This propeller pushes an 80 g toy car that runs on 0.3 W of sunlight. It goes straight on the motor's 2 mm plain shaft, pushed on by a child with about 30 N.

Datum: the shaft's tip, on its axis, with distances measured back toward the motor. The motor's nose, 6.2 mm across, stands still at 6.8 mm. The motor's mount ends at 8.7 mm and spreads 14 mm to each side. The floor is 46 mm below the axis; keep at least 5 mm off it. Beyond the tip you have 25 mm.

Expect about 2,200 rpm in full sun and 0.7 mN m at standstill. The shaft turns clockwise, seen from beyond its tip, and air must blow away from the motor. The car needs 9 mN to keep rolling, and we hope for 30 mN. Fingers of eight-year-olds will get in, and EN 71-1 applies. The yearly need is 50,000, from a simple two-part tool.

With little power and a slow motor, the way to thrust is to move much air gently, so the propeller is nearly as large as the floor allows: 80 mm across, 6 mm clear. Four wide blades, pitched about 16° at mid span, fill much of the disc. I estimate 30 mN at 2,200 rpm, to be tested.

PP bends and does not splinter when a finger or a chair leg gets in. Blades are 0.9 mm thick along the axis, which leaves about 0.75 mm square to the surface at the steep trailing edge. Their edges are rounded 0.3 mm, and they blend into the hub with 1 mm. At standstill the tip pushes with only 0.7 / 40 = 0.018 N.

Seen along the axis the blades do not overlap, so an injection mould pulls straight. The hub is a 22 mm cup with a 1.2 mm wall, drafted down to about 1 mm at the rim below the blades, and open toward the motor. Ribs tie its central boss to the dome. The boss takes 6 mm of shaft and stays 0.8 mm off the motor's nose; three crush ribs at 1.92 mm in a 2.05 mm bore grip the shaft.

CAD program (CadQuery, mm):

```python
"""Propeller. The shaft's axis is z, pointing away from the motor; z = 0 is the hub's open rim, and the shaft's tip lies at z = 2."""

from math import hypot, radians, tan
import cadquery as cq

DRAFT = 1  # degrees, on moulded walls
LEAD_IN = 0.3  # chamfer at the bore's mouth
ROOT_R = 0.8  # where a boss meets its wall
PUSH_BORE_D = 2.05  # guides the 2 mm shaft
CRUSH_RIBS, CRUSH_RIB_ARC, CRUSH_GRIP_D = 3, 15, 1.92  # ribs in the bore, so many degrees wide, which the shaft flattens: they alone grip
CRUSH_L, CRUSH_RAMP = 2.5, 0.4  # the propeller goes on with about 30 N
CORE_HOLE_D = 1.3  # cores the boss out beyond the shaft's end
BLADES, BLADE_T, BLADE_EDGE_R, BLADE_ROOT_R = 4, 0.9, 0.3, 1  # 80 mm across
BLADE_OUTLINE = [(8.4, -6), (16.5, -9.5), (22.5, -14.5), (28.5, -18), (33, -15.5), (38, -8), (40, 0),
                 (39, 8), (35, 14.5), (28, 16), (18.5, 13.5), (7.8, 6.8)]  # (along, across), leading edge first
BLADE_SECTION_HALF = 21
BLADE_SECTIONS = [(5, -2.5, 2.6, 12), (25, 0.1, 1.5, 12.6), (45, 0, -0.3, 12.2)]  # (along, height at -half, 0, +half across)
SPINNER_D, SPINNER_H, SPINNER_WALL = 22, 6, 1.2
SPINNER_DOME = 4  # closes the hub at the end away from the motor
PROP_BOSS_D, PROP_BOSS_OUT, PROP_BORE_L, PROP_CORE_L = 5, 4, 6, 5
PROP_RIB_T, PROP_RIB_Z = 1.2, 3
BLADE_SHADOW = [(6, -6.2), (28, -20.8), (44, -20.8), (44, 20.8), (20.5, 20.8), (6, 6.6)]  # what the mould's core takes under a blade
PARTING_Z, SHUT_OFF = -4, 4  # the flat parting between the blades, and the slope of the shut-offs
SLOPE = tan(radians(DRAFT))


def around(part):
    """One copy of a part for each blade, spaced evenly about the axis."""
    return cq.Workplane("XY").newObject(
        [part.val().moved(cq.Location((0, 0, 0), (0, 0, 1), 360 / BLADES * n)) for n in range(BLADES)]
    )


def boss_section(diameter, tip, root):
    """Half section of a drafted boss that hangs from a wall, rounded at its root."""
    r = diameter / 2
    return (
        cq.Workplane("XZ")
        .moveTo(r + ROOT_R, root)
        .lineTo(0, root)
        .lineTo(0, tip)
        .lineTo(r - (root - tip) * SLOPE, tip)
        .lineTo(r, root - ROOT_R)
        .radiusArc((r + ROOT_R, root), ROOT_R)
        .close()
    )


def push_bore(mouth, length, cored):
    """The room of a blind push-fit bore with crush ribs. It ends in a flat shoulder for the shaft and a cored hole."""
    r, grip, end = PUSH_BORE_D / 2, CRUSH_GRIP_D / 2, mouth + length
    start = end - CRUSH_L
    core = CORE_HOLE_D / 2
    bore = (
        cq.Workplane("XZ")
        .polyline([(0, mouth), (r + LEAD_IN, mouth), (r, mouth + LEAD_IN), (r, end),
                   (core, end), (core - cored * SLOPE, end + cored), (0, end + cored)])
        .close()
        .revolve(360, (0, 0), (0, 1))
    )
    rib = (
        cq.Workplane("XZ")
        .polyline([(r, start - CRUSH_RAMP), (r, end), (grip, end), (grip, start)])
        .close()
        .revolve(CRUSH_RIB_ARC, (0, 0), (0, 1))
    )
    for n in range(CRUSH_RIBS):
        bore = bore.cut(rib.rotate((0, 0, 0), (0, 0, 1), 360 / CRUSH_RIBS * (n + 0.25)))
    return bore


def blade_sheet(low, high, floor=None):
    """The cambered, twisted sheet that a blade is cut from, between two heights off its middle; or all of it down to a floor."""
    wires = []
    for along, *heights in BLADE_SECTIONS:
        arc = list(zip((-BLADE_SECTION_HALF, 0, BLADE_SECTION_HALF), heights))
        top = [(v, h + high) for v, h in arc]
        under = [(v, h + low if floor is None else floor) for v, h in arc]
        section = cq.Workplane("YZ", origin=(along, 0, 0)).moveTo(*under[0])
        if floor is None:
            section = section.threePointArc(under[1], under[2])
        else:
            section = section.lineTo(*under[2])
        wires.append(section.lineTo(*top[2]).threePointArc(top[1], top[0]).close().val())
    return cq.Workplane(obj=cq.Solid.makeLoft(wires))


def blade():
    return (
        cq.Workplane("XY", origin=(0, 0, PARTING_Z))
        .spline(BLADE_OUTLINE)
        .radiusArc(BLADE_OUTLINE[0], (SPINNER_D - SPINNER_WALL) / 2)
        .close()
        .extrude(BLADE_SECTION_HALF)
        .intersect(blade_sheet(-BLADE_T / 2, BLADE_T / 2))
        .edges()
        .sort(lambda e: e.Length())[-2:]
        .fillet(BLADE_EDGE_R)
    )


def at_root(edge):
    """Whether an edge runs where a blade meets the barrel, clear of the barrel's ends."""
    middle = edge.Center()
    return hypot(middle.x, middle.y) < SPINNER_D / 2 and all(
        abs(p.z - SPINNER_H / 2) < SPINNER_H - 1 for p in (edge.startPoint(), edge.endPoint())
    )


def blade_ring():
    """The blades, blended into a barrel that lies inside the hub's wall."""
    barrel = SPINNER_D / 2 - SPINNER_WALL / 4
    return (
        cq.Workplane("XY", origin=(0, 0, SPINNER_H / 2))
        .cylinder(2 * SPINNER_H, barrel)
        .union(around(blade()))
        .edges()
        .filter(at_root)
        .fillet(BLADE_ROOT_R)
        .cut(cq.Workplane("XY").circle(barrel + BLADE_ROOT_R).extrude(-SPINNER_H))
        .cut(cq.Workplane("XY", origin=(0, 0, SPINNER_H)).circle(barrel + BLADE_ROOT_R).extrude(SPINNER_H))
    )


def spinner_section(wall):
    """Half section of the hub's cup: its outside, or with a wall the room in it."""
    rim = SPINNER_D / 2 - wall
    apex, shoulder = (0, SPINNER_H + SPINNER_DOME - wall), (rim - SPINNER_H * SLOPE, SPINNER_H - wall / 2)
    rise = apex[1] - shoulder[1]
    dome_r = (shoulder[0] ** 2 + rise ** 2) / (2 * rise)  # level at the apex
    return (
        cq.Workplane("XZ")
        .moveTo(*apex)
        .lineTo(0, 0)
        .lineTo(rim, 0)
        .lineTo(*shoulder)
        .radiusArc(apex, -dome_r)
        .close()
    )


def under_blade():
    """The room under one blade, up to its middle. There the hub's wall drafts toward the rim, elsewhere toward the dome."""
    return (
        cq.Workplane("XY", origin=(0, 0, PARTING_Z))
        .polyline(BLADE_SHADOW)
        .close()
        .extrude(SPINNER_H + SPINNER_DOME + 2 - PARTING_Z, taper=SHUT_OFF)
        .intersect(blade_sheet(0, 0, PARTING_Z - 1))
    )


crown = SPINNER_H + SPINNER_DOME - SPINNER_WALL / 2

waist = SPINNER_D / 2 - 1.2 * SPINNER_H * SLOPE
relief = under_blade().cut(cq.Workplane(obj=cq.Solid.makeCone(waist - SPINNER_H * SLOPE, waist, SPINNER_H)))

rib_top = PROP_RIB_T / 2
rib_foot = rib_top - (crown - PROP_RIB_Z) * SLOPE
ribs = (
    cq.Workplane("YZ")
    .polyline([(-rib_foot, PROP_RIB_Z), (rib_foot, PROP_RIB_Z), (rib_top, crown), (-rib_top, crown)])
    .close()
    .extrude(SPINNER_D / 2)
    .intersect(spinner_section(SPINNER_WALL / 2).revolve(360, (0, 0), (0, 1)))
)

propeller = (
    spinner_section(0)
    .revolve(360, (0, 0), (0, 1))
    .cut(around(relief))
    .union(blade_ring())
    .cut(spinner_section(SPINNER_WALL).revolve(360, (0, 0), (0, 1)))
    .union(around(ribs))
    .union(boss_section(PROP_BOSS_D, -PROP_BOSS_OUT, crown - SPINNER_WALL / 2).revolve(360, (0, 0), (0, 1)))
    .cut(push_bore(-PROP_BOSS_OUT, PROP_BORE_L, PROP_CORE_L))
)

result = propeller
```
